The hollow cast base of a floor-mounted arm is open underneath. A half coil of cables lies in it and slides to and fro as the arm turns. We need something to close the base and carry the coil, 3,000 a year.

- Datum: the arm's turning axis, and the floor.
- The opening is a circle of 572 mm round the axis, joined to a channel 342 mm wide that ends 724 mm behind it.
- Nine bosses with M6 threads face down, 14 mm above the floor. Five lie on a 536 mm circle, at 0°, ±60° and ±120° from the front. Four lie 410 and 670 mm behind the axis, 157 mm to each side.
- Nothing may touch the floor.
- The cables weigh less than 8 kg and must not chafe.
- It comes off for service from below, before the arm is bolted down. The air is dusty.

The load is small and the area large, so I use a flat sheet, laser-cut from 2 mm S235. It follows the opening: a disc of 282 mm radius with a tail 332 mm wide that ends 718 mm behind the axis. Along the disc and the tail this leaves 4 to 6 mm to the rough casting, enough that no edge of the base needs machining there.

Hollow corners of 8 mm radius join the disc to the tail, and the tail's rear corners have 18 mm. With a radius of 20 mm the hollow corners would come within 2 mm of the casting's edges where the circle meets the channel, and a rough casting can use that up, so the sheet might not go in. The 8 mm radius leaves about 4 mm there too. Nine 6.6 mm holes match the bosses. The sheet's underside then lies 12 mm above the floor, and M6 cap heads 6 mm high still clear it by 6.

The upper face has no bends, ribs or screw heads, so the cables slide on a smooth surface. Powder coating protects it from rust and is kinder to cable jackets than bare steel. The sheet weighs about 6.3 kg, which one fitter can hold up while starting the screws.

CAD program (CadQuery, mm):

```python
"""Base bottom."""

import math
import cadquery as cq

CLEARANCE = {6: 6.6}  # ISO 273, medium


def polar(r, angle, centre=(0, 0)):
    return centre[0] + r * math.cos(math.radians(angle)), centre[1] + r * math.sin(math.radians(angle))


def corners(wide, high, centre=(0, 0)):
    return [(centre[0] + u * wide / 2, centre[1] + v * high / 2) for u, v in ((1, -1), (1, 1), (-1, 1), (-1, -1))]


def tangents(circles):
    """The straight stretches of a band laid anticlockwise round circles (u, v, r); a negative r is a hollow."""
    legs = []
    for (ua, va, ra), (ub, vb, rb) in zip(circles, circles[1:] + circles[:1]):
        span = math.hypot(ub - ua, vb - va)
        normal = math.degrees(math.atan2(vb - va, ub - ua) - math.acos((ra - rb) / span))
        legs.append((polar(ra, normal, (ua, va)), polar(rb, normal, (ub, vb))))
    return legs


def outline(plane, circles):
    """The wire of that band: lines and tangent arcs."""
    legs = tangents(circles)
    band = plane.moveTo(*legs[0][0])
    for (_, end), (onward, _) in zip(legs, legs[1:] + legs[:1]):
        band = band.lineTo(*end).tangentArcPoint(onward, relative=False)
    return band.close()


SHEET = 2
BOTTOM_Z = 14  # a sheet closes the base from below, and the harness's half coil slides on it
BOTTOM_SIDE = [(0, 0, 282), (-232.1, 174, -8), (-700, 148, 18), (-700, -148, 18), (-232.1, -174, -8)]  # the small hollows clear the casting's edges
BOTTOM_BOLTS = [polar(268, 60 * k) for k in range(-2, 3)] + corners(260, 314, (-540, 0))

result = (
    outline(cq.Workplane("XY", origin=(0, 0, BOTTOM_Z - SHEET)), BOTTOM_SIDE)
    .extrude(SHEET)
    .faces(">Z")
    .workplane(origin=(0, 0, BOTTOM_Z))
    .pushPoints(BOTTOM_BOLTS)
    .hole(CLEARANCE[6])
)
```
